A toy robot lies flat inside a truck and springs upright by 90 degrees; this frame is its legs, pelvis and front. With x rearward, y across and z from the floor, it turns on a 2 mm pin at x 84.5, z 26, outside two chassis lugs that end at y ±7.4. Upright, it stops on a chassis wall at x 84.5 that reaches up to z 23.5, and bears 10 N at the head, 81 from the pin. A second 2 mm cross pin at x 44, z 24.5 carries the cab, outside y ±6.8. Upright 2 mm pins at x 22.5, y ±9.7 carry the arms, above z 27. A latch barb, nose at x 30.6 and underside at z 26.8, holds the frame down. A back plate is screwed on at z 32, x 38.6, and the truck's bed at x 49.3 and 76.2. Rear tyres of radius 14 turn at x 70, z 14, outside y 14.5. 300,000 a year.

Four hinges meet in this piece, so a single ABS moulding keeps their distances true. It is a set of boxes with 1.2 walls, open toward the robot's back, where the plate and the bed cover them.

- The legs run between y 6.6 and 12.9. The feet start at y 7.5, just outside the chassis lugs.
- Heels reach 3.5 behind the pin and meet the wall about 3 below it when upright. The head's 10 N becomes 10 × 81 / 3 = 270 N there, so the feet are solid.
- The knuckles for the cab's pin lie inside y ±6.6. The pin runs freely in them.
- A yoke under the shoulders, up to z 26.9, grips the arm pins in 1.97 holes.
- A ledge with its top at z 26.6 and rear edge at x 31.3 gives the barb 0.7 of hold. It is sloped underneath, so that a returning barb wedges the frame up.
- Cups round the bed's screws locate the bed.
- Thin arch liners reach out over the tyres.

CAD program (CadQuery, mm):

```python
"""Leg frame."""

import math
import cadquery as cq

WALL = 1.2
DRAFT = 1
LEAST_DRAFT = 0.7
PLAY = 0.2  # between pieces that move
KNURL_GRIP = 0.03  # bores are this much under the wire; the knurls' crests stand 0.18 over it and are drawn plain
PIN_D = 2
PIN_HOLE, PIN_SEAT = PIN_D + PLAY, PIN_D - KNURL_GRIP
KNUCKLE_R = 2.2
SCREW_L = 8
PILOT_D, CLEAR_D, COUNTERBORE_D, BOSS_D = 1.6, 2.3, 4.3, 4.2
PILOT_L = SCREW_L - WALL + 0.5
DECK_Z = 20.8
LEDGE_Z = 23.5
STROKE = 1.6
HOOK_X0 = 31.5
HOOK_X1 = 34
CATCH_Z, CATCH_GAP, RAMP_RUN, RAMP_ANGLE = 26.6, 0.2, 1.2, 30  # the ledge in the torso, and the hook's lead-in
CATCH_LAND = 0.1  # of ledge and barb: once their lands have passed each other, the returning hook wedges the body up
LIFT_STROKE = 0.9
LIFT_ANGLE = 30
CROWN_X = 32.3
LIFT_RIB_X, LIFT_RIB_Y, LIFT_RIB_Z = 33.3, 1, 30.2
HOOK_WAY_Y = 2.9
BED_Y = 21.8
BED_Z0 = 23.3
REAR_ARCH = [(56.4, BED_Z0), (61, 30.5, 1.5), (79.4, 30.5, 2), (84.1, BED_Z0)]
BED_SCREWS, BED_SCREW_Z, CUP_D = [(49.3, 0), (76.2, 0)], 26.3, 6.6  # driven from the robot's front
MAIN_X = 84.5
MAIN_Z = 26
CHEST_X = 44
CHEST_Z = 24.5
SHOULDER_X = 22.5
SHOULDER_Y = 9.7
BELLY_Z, TORSO_X0, TORSO_Y, TORSO_Z = 24.6, 19.7, 6.6, 32
HIP_X, CROTCH_X, LEG_Y, LEG_Z, HEEL_X = 48.6, 52.5, 12.9, 30.5, 88
ANKLE_X0, ANKLE_X1, KNEE_X, TOE_X = 75.8, 81, 65, 77
YOKE_Y, YOKE_Z0, YOKE_Z = 12.5, 23.6, 26.9
CHEST_LUG_Y = 2.6
MAIN_LUG_R, FOOT_Y = 3.1, 7.5  # the heels' short lever puts 27 times the push at the head on these lugs
COVER_SCREW = (38.6, 0)
COVER_SEAT_H = 1
ARM_LEG_TURN, TORSO_LEG_TURN = 12, 15  # slant of the spring's legs in the arm's channel and the torso's slot
LINER_T = 1.1
MAIN_SPRING = (0.6, 3.2, 9.5, 5.5, 125)
CHEST_SPRING = (0.45, 3, 8.25, 5, 120)
ARM_SPRING = (0.3, 4.5, 4.25 + (ARM_LEG_TURN + TORSO_LEG_TURN) / 360, 5, 115)  # one of each hand


def slope(degrees):
    return math.tan(math.radians(degrees))


def level(axis, at):
    """The workplane square to an axis, "Y" or "Z"."""
    if axis == "Y":
        return cq.Workplane("XZ", origin=(0, at, 0))
    return cq.Workplane("XY", origin=(0, 0, at))


def rect(u0, u1, v0, v1, radius=0):
    return [(u0, v0, radius), (u1, v0, radius), (u1, v1, radius), (u0, v1, radius)]


def outline(plane, corners, inset=0):
    """The wire through these corners, each rounded by its radius, and moved inward by inset."""
    points = [cq.Vector(*c[:2]) for c in corners]
    sense = math.copysign(1, sum(p.cross(q).z for p, q in zip(points, points[1:] + points[:1])))
    turns = []
    for k, corner in enumerate(corners):
        a = (points[k] - points[k - 1]).normalized()
        b = (points[(k + 1) % len(points)] - points[k]).normalized()
        point = points[k] + cq.Vector(-a.y - b.y, a.x + b.x) * (sense * inset / (1 + a.dot(b)))
        if len(corner) < 3 or not corner[2]:
            turns.append([point])
            continue
        radius = max(corner[2] - inset * math.copysign(1, a.cross(b).z * sense), 0.1)
        half = math.acos(a.dot(b)) / 2
        turns.append([
            point - a * (radius * math.tan(half)),
            point + (b - a).normalized() * (radius * (1 / math.cos(half) - 1)),
            point + b * (radius * math.tan(half)),
        ])
    path = plane.moveTo(turns[0][-1].x, turns[0][-1].y)
    for turn in turns[1:] + turns[:1]:
        path = path.lineTo(turn[0].x, turn[0].y)
        if len(turn) > 1:
            path = path.threePointArc((turn[1].x, turn[1].y), (turn[2].x, turn[2].y))
    return path.wire()


def pad(axis, corners, start, end, draft=0, inset=0):
    """Extrudes an outline along an axis; with draft it narrows toward the end."""
    base = outline(level(axis, start), corners, inset)
    if not draft:
        return base.extrude(end - start if axis == "Z" else start - end)
    top = outline(level(axis, end), corners, inset + abs(end - start) * slope(draft))
    return cq.Workplane(obj=cq.Solid.makeLoft([base.val(), top.val()], True))


def rod(axis, centre, d, start, end, draft=0):
    """A round boss, peg or hole along an axis; with draft it narrows toward the end."""
    foot, tip = (level(axis, at).plane.toWorldCoords(centre) for at in (start, end))
    length = abs(end - start)
    if draft:
        shape = cq.Solid.makeCone(d / 2, d / 2 - length * slope(draft), length, foot, tip - foot)
    else:
        shape = cq.Solid.makeCylinder(d / 2, length, foot, tip - foot)
    return cq.Workplane(obj=shape)


def lead_in(axis, centre, d, face, way):
    """The chamfer at the mouth of a hole that runs from this face in the direction way."""
    return rod(axis, centre, d + 0.6, face, face + way * 0.35, 45)


def span(side, a, b):
    """The range a to b on the right (1) or left (-1) side, rising."""
    return sorted((side * a, side * b))


def under_arch(arch):
    """Side view of a wheel arch, its ends run on downward."""
    (x0, z0), (x1, z1), (x2, z2), (x3, z3) = (corner[:2] for corner in (arch[0], arch[1], arch[-2], arch[-1]))
    return [(2 * x0 - x1, 2 * z0 - z1), *arch[1:-1], (2 * x3 - x2, 2 * z3 - z2)]


def arch_liners(arch, y0, y1, foot):
    """The black strips that line a pair of wheel arches."""
    return (
        pad("Y", under_arch(arch), y0, y1)
        .union(pad("Y", under_arch(arch), -y0, -y1))
        .cut(pad("Y", under_arch(arch), -30, 30, inset=LINER_T))
        .cut(pad("Z", rect(0, 100, -30, 30), 0, foot))
    )


def pin_holes(body, centre, y0, y1):
    """A hinge pin's way through the outer lugs, y0 to y1 each side: it runs in the left one and is pressed into the right."""
    return (
        body.cut(rod("Y", centre, PIN_HOLE, -y1 - 1, 0.1 - y0))
        .cut(rod("Y", centre, PIN_SEAT, y0 - 0.1, y1 + 1))
        .cut(lead_in("Y", centre, PIN_HOLE, -y1, 1))
    )


def pilot_hole(body, centre, face, way, depth=PILOT_L):
    return (
        body.cut(rod("Z", centre, PILOT_D, face, face + way * depth, LEAST_DRAFT))
        .cut(lead_in("Z", centre, PILOT_D, face, way))
    )


def crown_z(x):
    """Height of the hook's sloping crown, with the trigger at rest."""
    return CATCH_Z + CATCH_GAP + CATCH_LAND + RAMP_RUN / slope(RAMP_ANGLE) - (x - CROWN_X) * slope(LIFT_ANGLE)


def coil_radius(spring):
    return (spring[0] + spring[1]) / 2


def frame_rooms():
    """The hollows of torso, pelvis and legs, open toward the robot's back."""
    floor = BELLY_Z + WALL
    spring_x = CHEST_X + coil_radius(CHEST_SPRING)
    rooms = pad("Z", rect(TORSO_X0 + WALL, spring_x + 0.02, -TORSO_Y + WALL, TORSO_Y - WALL), TORSO_Z, floor, LEAST_DRAFT)
    rooms = rooms.union(pad("Z", rect(spring_x + WALL, CROTCH_X - WALL, -TORSO_Y + WALL, TORSO_Y - WALL), TORSO_Z, floor, LEAST_DRAFT))
    for side in (1, -1):
        inside = span(side, TORSO_Y + WALL, LEG_Y - WALL)
        rooms = rooms.union(pad("Z", rect(HIP_X + WALL, ANKLE_X1 - WALL, *inside, 0.3), TORSO_Z, floor, LEAST_DRAFT))
    return rooms


def ledge_relief():
    """Side view of the slope under the ledge, which matches the hook's lead-in."""
    lip, top = HOOK_X0 - PLAY, CATCH_Z - CATCH_LAND
    return [(lip, top), (lip - (top - BELLY_Z) * slope(RAMP_ANGLE), BELLY_Z), (lip, BELLY_Z)]


def lift_slope():
    """Side view of the slope that the hook's crown lifts, from the rib's nose to the rear edge of the hook's window."""
    return [(x, crown_z(x - LIFT_STROKE)) for x in (LIFT_RIB_X, HOOK_X1 + STROKE + 0.4)]


floor, chest, seat = BELLY_Z + WALL, (CHEST_X, CHEST_Z), coil_radius(ARM_SPRING) + 0.01
part = (
    pad("Z", rect(TORSO_X0, CROTCH_X, -TORSO_Y, TORSO_Y), BELLY_Z, TORSO_Z, LEAST_DRAFT)
    .cut(pad("Z", rect(HIP_X, 60, -10, 10), LEG_Z, 40))
    .union(pad("Z", rect(HIP_X, CROTCH_X, -TORSO_Y - 1, TORSO_Y + 1), BELLY_Z, LEG_Z, LEAST_DRAFT))
    .union(pad("Z", rect(TORSO_X0 - 0.2, SHOULDER_X + 3, -YOKE_Y, YOKE_Y, 2.8), BELLY_Z, YOKE_Z))
    .union(pad("Z", rect(TORSO_X0 - 0.2, SHOULDER_X + 3, -YOKE_Y, YOKE_Y, 2.8), BELLY_Z, YOKE_Z0, 10))
    .union(pad("Z", rect(ANKLE_X0, ANKLE_X1, -TORSO_Y - 1, TORSO_Y + 1), MAIN_Z + coil_radius(MAIN_SPRING), LEG_Z))  # the main spring lifts this bar
)
for side in (1, -1):
    leg = span(side, TORSO_Y, LEG_Y)
    part = part.union(pad("Z", rect(HIP_X, ANKLE_X1, *leg), BELLY_Z, LEG_Z, LEAST_DRAFT))
    foot, low, high = span(side, FOOT_Y, LEG_Y), LEDGE_Z + PLAY, MAIN_Z + MAIN_LUG_R
    # foot, with the heel that stops the main hinge
    heel = [
        (ANKLE_X1 - 1, low),
        (MAIN_X + MAIN_Z - low, low, MAIN_Z - low - 0.05),
        (MAIN_X + MAIN_Z - low, MAIN_Z),
        (HEEL_X, MAIN_Z),
        (HEEL_X, high, 1),
        (ANKLE_X1 - 1, high),
    ]
    part = part.union(pad("Y", heel, *foot).intersect(pad("Z", rect(TOE_X, 90, *foot), low, high, LEAST_DRAFT)))
    part = part.union(pad("Z", rect(TOE_X, ANKLE_X1 - 0.1, *foot, 0.6), BELLY_Z, DECK_Z + 1.4, 12, 0.1))
    knee = [
        (KNEE_X - 3.5, sum(leg) / 2),
        (KNEE_X - 1.5, leg[1] - 0.4),
        (KNEE_X + 2.5, leg[1] - 0.4),
        (KNEE_X + 3.5, sum(leg) / 2),
        (KNEE_X + 2.5, leg[0] + 0.4),
        (KNEE_X - 1.5, leg[0] + 0.4),
    ]
    part = part.union(pad("Z", knee, BELLY_Z, BELLY_Z - 1.4, 25))
    for x0, x1 in ((CROTCH_X + 1, KNEE_X - 4.5), (KNEE_X + 4.5, TOE_X - 1)):  # thigh and shin plates
        part = part.union(pad("Z", rect(x0, x1, leg[0] + 1.2, leg[1] - 1.2, 0.6), BELLY_Z, BELLY_Z - 0.6, 25))

part = part.union(arch_liners(REAR_ARCH, LEG_Y - 0.5, BED_Y, BELLY_Z))
# under the liners the legs' draft runs the other way
part = part.cut(
    pad("Y", under_arch(REAR_ARCH), -LEG_Y - 1, LEG_Y + 1, inset=LINER_T)
    .cut(pad("Z", rect(0, 100, -LEG_Y + 0.1, LEG_Y - 0.1), LEG_Z, 10, LEAST_DRAFT))
)
part = part.cut(frame_rooms())
part = part.cut(pad("Z", rect(CHEST_X - 2.4, CHEST_X + coil_radius(CHEST_SPRING), -CHEST_LUG_Y, CHEST_LUG_Y), BELLY_Z, floor))  # the chest spring's pocket

turn_cos, turn_sin = math.cos(math.radians(TORSO_LEG_TURN)), math.sin(math.radians(TORSO_LEG_TURN))
for side in (1, -1):
    shoulder = (SHOULDER_X, side * SHOULDER_Y)
    slot = [
        (SHOULDER_X - out * turn_cos + along * turn_sin, side * (SHOULDER_Y - out * turn_sin - along * turn_cos))
        for out, along in ((seat, 2), (seat, 4.4), (seat - WALL, 4.8), (seat - WALL, 2))
    ]
    part = (
        part.union(rod("Y", chest, 2 * KNUCKLE_R, side * CHEST_LUG_Y, side * (TORSO_Y - 0.07)))
        .cut(rod("Z", shoulder, PIN_SEAT, YOKE_Z0, YOKE_Z))
        .cut(lead_in("Z", shoulder, PIN_SEAT, YOKE_Z, -1))
        .cut(pad("Z", slot, TORSO_Z - 1.4, TORSO_Z))  # for the arm spring's leg; the cover shuts it
    )
part = part.cut(rod("Y", chest, PIN_HOLE, -TORSO_Y - 1, TORSO_Y + 1)).cut(lead_in("Y", chest, PIN_HOLE, -TORSO_Y, 1))
part = pin_holes(part, (MAIN_X, MAIN_Z), FOOT_Y, LEG_Y)

nose, root = lift_slope()
part = (
    part.union(pad("Z", rect(HOOK_X0 - 2.4, HOOK_X0 - 0.2, -TORSO_Y + WALL / 2, TORSO_Y - WALL / 2), floor, CATCH_Z))  # the hook catches on this ledge
    .cut(pad("Z", rect(HOOK_X0 - PLAY, root[0], -HOOK_WAY_Y, HOOK_WAY_Y), BELLY_Z, floor))
    .cut(pad("Y", ledge_relief(), -HOOK_WAY_Y, HOOK_WAY_Y))
    .union(rod("Z", COVER_SCREW, BOSS_D + 0.1, floor, TORSO_Z, DRAFT))
)
# the rib that the hook lifts
rib = [nose, root, (root[0], floor), (COVER_SCREW[0], floor), (COVER_SCREW[0], LIFT_RIB_Z), (nose[0], LIFT_RIB_Z)]
part = part.union(
    pad("Y", rib, -LIFT_RIB_Y, LIFT_RIB_Y)
    .intersect(pad("Z", rect(HOOK_X0, CHEST_X, -LIFT_RIB_Y, LIFT_RIB_Y), floor, LIFT_RIB_Z, LEAST_DRAFT))
)
part = pilot_hole(part, COVER_SCREW, TORSO_Z, -1, PILOT_L - COVER_SEAT_H)

part = (
    part.union(rod("Z", BED_SCREWS[0], CUP_D - 0.4, floor, LEG_Z, DRAFT))  # cups that locate the bed's bosses
    .cut(rod("Z", BED_SCREWS[0], COUNTERBORE_D, BELLY_Z, BED_SCREW_Z))
    .union(rod("Z", BED_SCREWS[1], CUP_D, LEG_Z, BED_SCREW_Z, DRAFT))
)
for centre in BED_SCREWS:
    part = (
        part.cut(rod("Z", centre, BOSS_D + 0.3, LEG_Z, BED_SCREW_Z + WALL, DRAFT))
        .cut(rod("Z", centre, CLEAR_D, BED_SCREW_Z, LEG_Z))
    )

result = part
```
